- Passes 0.13 N m at stall, and about 740 rpm unloaded on 7.4 V, from a low mesh to a high one in a small servo.
- Axial datum: the servo's base; radial datum: this gear's axis; mm. Teeth are 20 degree involute.
- Driven at 7.2 centres by a 14-tooth pinion, module 0.2, shift +0.4, z 20.9 to 22.4.
- Drives a 37-tooth wheel, module 0.3, shift −0.4, tips 11.4 across, at 7.2 centres, z 25.6 to 27.3. A 5.0 pinion hangs below that wheel, down to z 22.4.
- A fixed plastic hood stands on this axis: 5.3 across up to z 22.3, then 3.6 up to z 23.7. A fixed 1.5 pin rises from its top.
- A bush face above lies at z 27.4.
- Another wheel turns just below, top at z 20.9.
- 30,000 a year, greased.

The hood occupies the space where a normal hub would sit, so the gear becomes a bell. Its 58-tooth wheel surrounds the hood at the bottom, an 8 mm hub rises over it, and the 11-tooth pinion stands on top.

The hollow is 5.8 mm wide, 0.25 mm clear of the hood, and leaves a 1.1 mm wall. Its roof rests on the hood's end at z 23.7. Above that a 1.53 mm bore guides the gear on the pin over 3.3 mm.

The wheel ends at z 22.2, 0.2 mm under the hanging pinion. The hub ends at z 25.4, 0.2 mm below the driven wheel that passes over it.

Metal injection moulding gives teeth, bell and pinion in one piece of 16MnCr5, which is then case-hardened. The hollow is drafted so the core pulls out downward.

The part in CadQuery (millimetres):

```python
"""Second gear."""

import math
import cadquery as cq

DRAFT = 0.5
LEAD_IN = 0.3
PRESSURE_ANGLE, ADDENDUM, DEDENDUM, ROOT_ROUND, BACKLASH, TOOTH_LEAD = 20, 0.9, 1.15, 0.35, 0.01, 0.15


class Gear:
    def __init__(self, module, teeth, shift, z0, z1, dedendum=DEDENDUM, backlash=BACKLASH):
        self.module, self.teeth, self.shift = module, teeth, shift
        self.z0, self.z1 = z0, z1  # z0 and z1 are the heights of the faces
        self.dedendum, self.backlash = dedendum, backlash


WHEEL_2 = Gear(0.2, 58, -0.4, 21.1, 22.2)
PINION_2 = Gear(0.3, 11, 0.4, 25.4, 27.3)
BELL_D, BELL_BORE, BELL_ROOF = 8.0, 5.8, 23.7  # the hub of gear 2 covers the hood
PIN_D = 1.5
GEAR_BORE = PIN_D + 0.03


def turned(points):
    """A solid of revolution about the Z axis, from its (diameter, z) corners."""
    return cq.Workplane("XZ").polyline([(d / 2, z) for d, z in points]).close().revolve(360, (0, 0, 0), (0, 1, 0))


def seat(d, mouth, floor, lead=LEAD_IN, taper=0.0):
    """The room of a round seat or bore with a lead-in at its mouth."""
    way = math.copysign(lead, floor - mouth)
    end = d - 2 * abs(floor - mouth) * math.tan(math.radians(taper))
    return turned([(0, mouth), (d + 2 * lead, mouth), (d, mouth + way), (end, floor), (0, floor)])


def tip_d(gear):
    return gear.module * (gear.teeth + 2 * (ADDENDUM + gear.shift))


def root_d(gear):
    return gear.module * (gear.teeth - 2 * (gear.dedendum - gear.shift))


def half_tooth(gear, r):
    """Half the angle, in radians, that an involute tooth takes at radius r."""
    a = math.radians(PRESSURE_ANGLE)
    base = gear.module * gear.teeth / 2 * math.cos(a)
    b = math.acos(min(base / r, 1))
    thick = gear.module * (math.pi / 2 + 2 * gear.shift * math.tan(a)) - gear.backlash
    return thick / (gear.module * gear.teeth) + math.tan(a) - a - math.tan(b) + b


def polar(r, a):
    return r * math.cos(a), r * math.sin(a)


def tooth_plan(gear):
    """An involute spur gear with rounded roots and one tooth on +X, on its lower face."""
    root, tip, pitch, m = root_d(gear) / 2, tip_d(gear) / 2, 2 * math.pi / gear.teeth, gear.module
    foot = root + ROOT_ROUND * m
    flank = [(r, half_tooth(gear, r)) for r in (foot + (tip - foot) * f for f in (0, 0.15, 0.35, 0.65, 1))]
    blend, floor = (root + ROOT_ROUND * m / 4, flank[0][1] + ROOT_ROUND * m / 3 / root), (root, flank[0][1] + ROOT_ROUND * m * 0.85 / root)
    plan = cq.Workplane("XY", origin=(0, 0, gear.z0)).moveTo(*polar(root, -floor[1]))
    for k in range(gear.teeth):
        rise, fall = ([polar(r, k * pitch + side * a) for r, a in (floor, blend, *flank)] for side in (-1, 1))
        plan = (
            plan.threePointArc(rise[1], rise[2])
            .spline(rise[3:], includeCurrent=True)
            .threePointArc(polar(tip, k * pitch), fall[-1])
            .spline(fall[-2:1:-1], includeCurrent=True)
            .threePointArc(fall[1], fall[0])
            .threePointArc(polar(root, (k + 0.5) * pitch), polar(root, (k + 1) * pitch - floor[1]))
        )
    return plan.close()


def teeth(gear, lead=0):
    """A gear's toothed body. lead: 1 or -1 chamfers the upper or the lower end, which slides into mesh."""
    body = tooth_plan(gear).extrude(gear.z1 - gear.z0)
    if lead:
        end, inner, outer = gear.z1 if lead > 0 else gear.z0, tip_d(gear) - 2 * TOOTH_LEAD, tip_d(gear) + 2 * TOOTH_LEAD
        body = body.cut(turned([(inner, end), (outer, end), (outer, end - lead * 2 * TOOTH_LEAD)]))
    return body


bell = turned([(0, WHEEL_2.z1), (BELL_D, WHEEL_2.z1), (BELL_D - 0.06, PINION_2.z0 - LEAD_IN), (BELL_D - 2 * LEAD_IN, PINION_2.z0), (0, PINION_2.z0)])

result = (
    teeth(WHEEL_2)
    .union(bell)
    .union(teeth(PINION_2, 1))
    .cut(seat(BELL_BORE, WHEEL_2.z0, BELL_ROOF, taper=DRAFT))
    .cut(seat(GEAR_BORE, BELL_ROOF, PINION_2.z1))
)
```
